Two spinning drums smooth wet screed. The arm hangs them from a machine's head and encloses the chain between them.

- Datum: rear spindle's axis y = 0, underside of a 2 mm sheet lid z = 0, y forward.
- Front spindle at y = 133. Each spindle comes in a housing with a 48 mm spigot, 18 mm long, above a 70 mm flange, which four M4 screws on a 59 mm circle hold from below.
- Chain: 51 mm wide over the sprockets, 13.5 mm high, middle at z = -12.5, greased.
- Two M4 nuts under the lid, at x = ±10, y = 154, reach down to z = -3.5 with their screws.
- Above the lid an 8 mm aluminium plate, from y = -54 to 48, carries everything. The rear drum's motor sits on it and must line up with its spindle.
- Rails stand behind at y = -64. Stay narrower than the 120 mm drums.
- Load at the front drum's sole, z = -138: 200 N sideways and 200 N upward. A 50 Hz shaker runs.
- Cement water and grit; 150 a year.

Acetal copolymer resists cement water, whose alkali attacks the homopolymer. It wipes clean, and a block of it mills quickly, so housing and arm can be one piece: 92 × 208 × 39 mm.

**Height.** The chain needs a pocket 21 mm deep, and the spigots 18 mm below it. The pocket is 54 mm wide, 1.5 mm clear of the chain a side. A 4.5 mm hole between the drums drains it. A groove 1.4 mm deep round it takes a 2 mm sponge cord, which the lid squeezes by 30%.

**Stiffness.** Upward load bends the arm ahead of the plate with 200 N × 85 mm = 17 N m, less than 3 MPa even across the bolt holes. Sideways load twists it with about 23 N m. I expect roughly half a degree, or 0.5 mm at the drum's rim; that is acetal's price and must be tested.

**Fixing.** Acetal creeps under a bolt, so four holes take pressed-in steel sleeves for M6. Two 5 mm dowel holes beside the rear spindle line it up with the motor.

CAD program (build123d, mm):

```python
"""Arm. Here y points backward, the rear spindle's axis is at y = -100, and the lid's underside is at z = 152."""

import math
from build123d import *

UP = (0, 0, 1)
DOWN = (0, 0, -1)
BASE = (Align.CENTER, Align.CENTER, Align.MIN)
CUT = Mode.SUBTRACT
LEAD_IN = 0.5
PLATE_T = 8
FLOOR_Z = 154
DRUM_YS = (-100, -233)
ARM_HALF, ARM_FRONT, ARM_REAR, ARM_Z = 46, -268, -60, 113
ARM_BOLTS = [(x, y) for x in (-37, 37) for y in (-70, -136)]
ARM_SLEEVE_D, ARM_DOWELS, ARM_DOWEL_D, ARM_DOWEL_L = 10, [(x, DRUM_YS[0]) for x in (-37, 37)], 5, 20
LID_T, LID_SCREWS = 2, [(x, y) for x in (-40, 40) for y in (-261, -159)]
ARM_TOP = FLOOR_Z - LID_T
POCKET_W = 54
POCKET_Z = 131
POCKET_YS = (DRUM_YS[0], DRUM_YS[1] - 1)
WEEP_D = 4.5
CORD, CORD_R, CORD_GROOVE = 2, 29.5, 1.4  # the lid squeezes a sponge cord round the pocket by 30%
CARTRIDGE_D = 48
CARTRIDGE_PCR = 29.5


def on(point, way):
    """A place whose z axis points that way."""
    return Location(Plane(point, z_dir=way))


def ring(radius, count, start=0):
    return [(radius * math.cos(a), radius * math.sin(a)) for a in (math.radians(start + 360 * k / count) for k in range(count))]


def level(points, z):
    return [(x, y, z) for x, y in points]


def block(x0, x1, y0, y1, z0, z1, mode=Mode.ADD):
    with Locations(((x0 + x1) / 2, (y0 + y1) / 2, (z0 + z1) / 2)):
        Box(abs(x1 - x0), abs(y1 - y0), abs(z1 - z0), mode=mode)


def holes(points, facing, d, depth):
    """Plain holes in a face that looks toward facing; a thread is drawn at its major diameter."""
    with Locations(*[on(p, -Vector(facing)) for p in points]):
        Cylinder(d / 2, depth, align=BASE, mode=CUT)


def seats(points, facing, d, depth):
    """Fitting bores, with a lead-in."""
    holes(points, facing, d, depth)
    with Locations(*[on(p, -Vector(facing)) for p in points]):
        Cone(d / 2 + LEAD_IN, d / 2, LEAD_IN, align=BASE, mode=CUT)


CARTRIDGE_HOLES = ring(CARTRIDGE_PCR, 4, 45)


def pocket_outline(width, z):
    with BuildSketch(Plane.XY.offset(z)) as sketch:
        with Locations((0, sum(POCKET_YS) / 2)):
            SlotCenterToCenter(POCKET_YS[0] - POCKET_YS[1], width, rotation=90)
    return sketch.sketch


def cord_outline():
    return pocket_outline(2 * CORD_R + CORD, ARM_TOP - CORD_GROOVE) - pocket_outline(2 * CORD_R - CORD, ARM_TOP - CORD_GROOVE)


with BuildPart() as arm:
    block(-ARM_HALF, ARM_HALF, ARM_FRONT, ARM_REAR, ARM_Z, ARM_TOP)
    extrude(pocket_outline(POCKET_W, POCKET_Z), ARM_TOP - POCKET_Z, mode=CUT)  # room for the greased chain
    extrude(cord_outline(), CORD_GROOVE, mode=CUT)
    holes([(0, sum(DRUM_YS) / 2, ARM_Z)], DOWN, WEEP_D, POCKET_Z - ARM_Z)  # drains the pocket between the drums
    seats([(0, y, ARM_Z) for y in DRUM_YS], DOWN, CARTRIDGE_D, POCKET_Z - ARM_Z)
    holes([(x, centre + y, ARM_Z) for centre in DRUM_YS for x, y in CARTRIDGE_HOLES], DOWN, 4, 14)
    holes(level(ARM_BOLTS, ARM_Z), DOWN, ARM_SLEEVE_D - 0.1, ARM_TOP - ARM_Z)  # pressed-in steel sleeves take the bolts' preload
    holes(level(ARM_DOWELS, ARM_TOP), UP, ARM_DOWEL_D, ARM_DOWEL_L - PLATE_T - LID_T + 1)  # dowels line the spindle up with the motor, and take the side load
    holes(level(LID_SCREWS, ARM_TOP), UP, 3, 11)

result = arm.part
```
